- Covers the drives of a parts feeder at front, top and back; two walls form its sides.
- Datum: x = 0 in the feeder's middle, y = 0 at 285 mm behind the walls' front ends, z = 0 on the table. The walls are 12 mm thick with outer faces at x = ±116, from y = -285 to 530 and z = 8 to 160, with 4 mm corner radii. They stand on a bed with its top at z = 8, which reaches 5 mm past them at front and back.
- M4 threads in their top edges at y = -250, 0, 290 and 500, and in their front edges at z = 25 and 110.
- A shaking light panel comes down to z = 176 above it. Its 4 mm lead passes through a grommet for a 12 mm hole at (-85, 40).
- Behind it, a moving frame sweeps above z = 126.
- To carry: at the back an M20 power inlet and five M16 devices; at the front one M16 lamp.
- Parts drop on it, and it is wiped clean.

Front, top and back are one strip of sheet with two folds, so there are no joints on top for dirt to enter. Stainless steel, 2 mm thick, needs no coating that falling parts could chip; it is brushed.

The sheet is 232 mm wide, flush with the walls. Its top ends at z = 162, which leaves 14 mm to the light panel. The folds have 3 mm inside radii, and the walls' 4 mm corners fit under them.

Eight screws hold the top and four the front. The back is not screwed, and stands 1 mm off the walls' ends, so a small error in the folds can't stop the hood from dropping on. Both legs end 1 mm above the bed for the same reason.

The power inlet and sockets sit at z = 60 and 28, well below the moving frame. All openings are laser cut in the flat sheet before folding.

The model, in FreeCAD:

```python
"""Feeder hood."""

import FreeCAD as App
import Part
from FreeCAD import Vector

UP = Vector(0, 0, 1)
PLUS_Y = Vector(0, 1, 0)
MINUS_Y = Vector(0, -1, 0)

SOCKET_HOLE = 16.2
BED_T = 8
BODY_HALF = 116
BODY_FRONT = -285
BODY_BACK = 530
BODY_TOP = 160
SIDE_T = 12
HOOD_T = 2
HOOD_BACK = BODY_BACK + 1
WALL_SCREWS_Y = (-250, 0, 290, 500)
BEND_R = 3
FEEDER_SOCKETS, FEEDER_INLET, INLET_THREAD = [(60, 60), (20, 60), (-60, 60), (-60, 28), (20, 28)], (-20, 60), 20
FEEDER_LAMP, HOOD_FRONT_SCREWS_Z = (67, 71), (25, 110)

# diameter, points on the outside of the sheet, outward direction
HOOD_HOLES = {
    "walls": (4.5, [(side * (BODY_HALF - SIDE_T / 2), y, BODY_TOP + HOOD_T) for side in (-1, 1) for y in WALL_SCREWS_Y], UP),
    "sockets": (SOCKET_HOLE, [(x, HOOD_BACK + HOOD_T, z) for x, z in FEEDER_SOCKETS], PLUS_Y),
    "inlet": (INLET_THREAD + 0.2, [(FEEDER_INLET[0], HOOD_BACK + HOOD_T, FEEDER_INLET[1])], PLUS_Y),
    "grommet": (12, [(-85, 40, BODY_TOP + HOOD_T)], UP),
    "front": (4.5, [(side * (BODY_HALF - SIDE_T / 2), BODY_FRONT - HOOD_T, z) for side in (-1, 1) for z in HOOD_FRONT_SCREWS_Z], MINUS_Y),
    "lamp": (SOCKET_HOLE, [(FEEDER_LAMP[0], BODY_FRONT - HOOD_T, FEEDER_LAMP[1])], MINUS_Y),
}


def rounded_block(half, front, back, bottom, top, r):
    """A block, centred in x, with its top front and top back edges rounded."""
    block = Part.makeBox(2 * half, back - front, top - bottom, Vector(-half, front, bottom))
    edges = [e for e in block.Edges if abs(e.CenterOfMass.x) < 1e-4 and abs(e.CenterOfMass.z - top) < 1e-4]
    return block.makeFillet(r, edges)


def hole_cutters(d, points, way):
    """Cylinders that reach 1 mm past both sides of the sheet."""
    return [Part.makeCylinder(d / 2, HOOD_T + 2, Vector(*p) + way, way * -1) for p in points]


outside = rounded_block(BODY_HALF, BODY_FRONT - HOOD_T, HOOD_BACK + HOOD_T, BED_T + 1, BODY_TOP + HOOD_T, BEND_R + HOOD_T)
inside = rounded_block(BODY_HALF + 1, BODY_FRONT, HOOD_BACK, BED_T, BODY_TOP, BEND_R)
hood = outside.cut(inside)

for holes in HOOD_HOLES.values():
    for cutter in hole_cutters(*holes):
        hood = hood.cut(cutter)

result = hood
Part.show(result)
```
